- Four a year, for the two towers that locate an axle's wheel carriers in a press cell.
- The tower, a 70 mm square tube, is welded on its middle. The carrier lies 363 above the table.
- The table has M10 threads at ±78 across and ±45 fore and aft from the tower's axis.
- Each tower is set to a master axle, and must then keep its place, even if it is taken off and put back.
- Load: part of a 25 kg axle, and a bump of 500 N at the carrier's height.

Position matters more here than strength. The bump makes 500 N x 363 mm = 182 N m. Held fore and aft by two screws 110 mm from the far edge, that is about 0.8 kN each.

To keep its place the foot gets two 12 mm dowels at ±78 on the centre line. They stand 156 apart, as far as the 200 x 130 plate sensibly allows, so small errors in the holes hardly turn the tower. The holes are reamed to 11.99 through foot and table together, once the tower is aligned and screwed down. The 11 mm screw holes leave the play for that setting.

The outline is laser-cut from S235. Welding pulls a plate out of flat, so the underside is faced on the finished tower, and 18 mm is what remains. Screw and dowel holes follow after facing.

CAD program (build123d, mm):

```python
"""Tower foot."""

from build123d import *

DOWEL_D = 12
DOWEL_GRIP = 0.01
DOWEL_HOLE = DOWEL_D - DOWEL_GRIP
TOWER_FOOT = (200, 130)
TOWER_SCREWS = [(x, y) for x in (-78, 78) for y in (-45, 45)]
TOWER_PLATE_T, TOWER_DOWELS = 18, [(-78, 0), (78, 0)]  # the thickness that is left once the foot is faced, after welding
CLEARANCE = {4: 4.5, 5: 5.5, 6: 6.6, 8: 9, 10: 11, 12: 13.5}
Z = Vector(0, 0, 1)
RISING = (Align.CENTER, Align.CENTER, Align.MIN)
CUT = Mode.SUBTRACT
HOLES = []  # the hole table, filled as a piece is built: what is drilled, tapped, reamed or bored in it


def level(points, z):
    return [(x, y, z) for x, y in points]


def seat(origin, z_dir=Z, x_dir=None):
    return Plane(origin=origin, x_dir=x_dir, z_dir=z_dir).location


def studs(points, way, d, length, mode=Mode.ADD):
    """Round bosses that rise from the points along way."""
    with Locations(*[seat(p, way) for p in points]):
        Cylinder(d / 2, length, align=RISING, mode=mode)


def pierced(points, way, d, depth):
    """Plain holes that sink from the points, in a face that looks along way."""
    studs(points, -Vector(way), d, depth, CUT)


def note(kind, points, way, d, depth, **more):
    HOLES.extend(dict(kind=kind, at=Vector(p), way=Vector(way), d=d, depth=depth, **more) for p in points)


def drilled(points, way, d, depth, through=True):
    pierced(points, way, d, depth)
    note("drill", points, way, d, depth, through=through)


def reamed(points, way, d, depth, through=False):
    pierced(points, way, d, depth)
    note("ream", points, way, d, depth, through=through)


def card(width, height, radius, at=(0, 0), plane=Plane.XY):
    with BuildSketch(plane) as sketch:
        with Locations(at):
            RectangleRounded(width, height, radius)
    return sketch.sketch


with BuildPart() as foot:
    extrude(card(*TOWER_FOOT, 5), TOWER_PLATE_T)
    drilled(TOWER_SCREWS, -Z, CLEARANCE[10], TOWER_PLATE_T)
    reamed(level(TOWER_DOWELS, TOWER_PLATE_T), Z, DOWEL_HOLE, TOWER_PLATE_T, through=True)

result = foot.part
```
